- Carries and drives the two small wheels in a floor toy's swivelling turret.
- Datum: the turret's centre; right is positive.
- Polypropylene wheel hubs, 1.96 mm bore, pressed on: from 6.8 to 10.75 mm on each side.
- Acetal mitre gear, 1.96 mm bore, pressed on: from +3.27 to +6.8 mm. Its inner face must stop exactly at +3.27 for the teeth to mesh.
- The mating gear's shaft comes down to 3.27 mm above the axle's axis, and its teeth to 2.5 mm.
- Two plain bearings, 2.12 mm bore and 1.4 mm wide, centred at ±11.6 mm.
- Speed 206 rpm; torque up to 128 mN m if the motor stalls.
- When a child leans on the toy, each wheel pushes up with 28 N at ±8.3 mm.
- One per toy, 200,000 a year.

The gear's position matters most, so the axle itself should set it. A plain 2 mm rod would leave it to the press operator. I thicken the middle to 3 mm from −6.8 to +3.27 mm. The gear stops on the right shoulder with its wheel behind it, and the other wheel stops on the left one. The barrel still passes 1 mm below the mating gear's teeth.

The 2 mm ends are enough, even where the grooves of their knurls leave 1.86 mm. Bending is 28 N × 3.3 mm over 0.632 mm³, or 146 MPa. A stall adds 128 / 1.263 = 101 MPa in shear. Together that is √(146² + 3 × 101²) = 228 MPa. Soft steel holds it, as forming it cold lifts its yield point above 300 MPa.

The journals run with 0.12 mm of play in the bearings. The axle is 26.2 mm long, so it stands 0.8 mm past each bearing.

Smooth ends, 0.04 mm over the hubs' bores, wouldn't hold the gear through a stall for long. New, it would grip with about 36 MPa × 20 mm² × 0.2 × 1 mm = 144 mN m, but acetal creeps and loses about half of that, which leaves 72 against 128. The polypropylene wheels would grip less still. So each end has a straight rolled knurl of 24 ridges, 2.1 mm over its crests. It runs from 0.3 mm off the shoulder, which leaves room for the dies, to 10.5 mm from the turret's centre. The journals beyond stay smooth.

The crests bite 0.07 mm into the bores. In the gear they bear on 24 × 0.07 × 3.2 = 5.4 mm², so a stall's 128 N presses with 24 MPa, and acetal yields at about 60. If one wheel has to take it all, that is 128 / 5.7 = 22 MPa, and polypropylene yields at about 30. As the ridges are straight, the gear slides along them to its shoulder.

Cold heading forms both ends down from 3 mm wire without chips, which suits this number far better than turning. The knurls are rolled on afterwards.

The part in CadQuery (millimetres):

```python
"""Drive axle. Its left end is at z = 0 and z points right, so the turret's centre is at z = 13.1."""

import math
import cadquery as cq

BEARING_Y = 11.6
DRIVE_AXLE = 2 * BEARING_Y + 3
SHAFT_D = 2
BARREL_D = 3
KNURL_D, KNURL_DEPTH, KNURL_RIDGES = 2.1, 0.12, 24  # diameter over the crests, and depth of the grooves
KNURL_GAP, KNURL_END = 0.3, 10.5  # the dies' room at a shoulder, and the knurl's outer end, from the turret's centre
MITRE_MODULE, MITRE_TEETH, MITRE_FACE, MITRE_BACK = 0.8, 12, 2.8, 6.8  # a mitre gear's heights count from the point where the shafts cross
MITRE_TOE = MITRE_MODULE * MITRE_TEETH / 2 - MITRE_FACE * math.sqrt(0.5) + 0.45


def stepped(length, start, end):
    """The profile of a shaft that is thicker from start to end."""
    r, barrel = SHAFT_D / 2, BARREL_D / 2
    return [(0, 0), (r - 0.3, 0), (r, 0.3), (r, start), (barrel, start), (barrel, end), (r, end), (r, length - 0.3), (r - 0.3, length), (0, length)]


AXLE_SHAFT = DRIVE_AXLE, DRIVE_AXLE / 2 - MITRE_BACK, DRIVE_AXLE / 2 + MITRE_TOE
KNURLS = [(DRIVE_AXLE / 2 - KNURL_END, AXLE_SHAFT[1] - KNURL_GAP), (AXLE_SHAFT[2] + KNURL_GAP, DRIVE_AXLE / 2 + KNURL_END)]
profile = stepped(*AXLE_SHAFT)

shape = cq.Workplane("XZ").polyline(profile).close().revolve(360, (0, 0, 0), (0, 1, 0))
for start, end in KNURLS:  # they key the gear and the wheels
    crests = cq.Workplane("XY").workplane(offset=start).circle(KNURL_D / 2).extrude(end - start)
    grooves = (
        cq.Workplane("XY")
        .workplane(offset=start - 0.1)  # the grooves run out just past the crests
        .polarArray(KNURL_D / 2, 0, 360, KNURL_RIDGES)
        .polygon(4, 2 * KNURL_DEPTH)
        .extrude(end - start + 0.2)
    )
    shape = shape.union(crests).cut(grooves)

result = shape
```
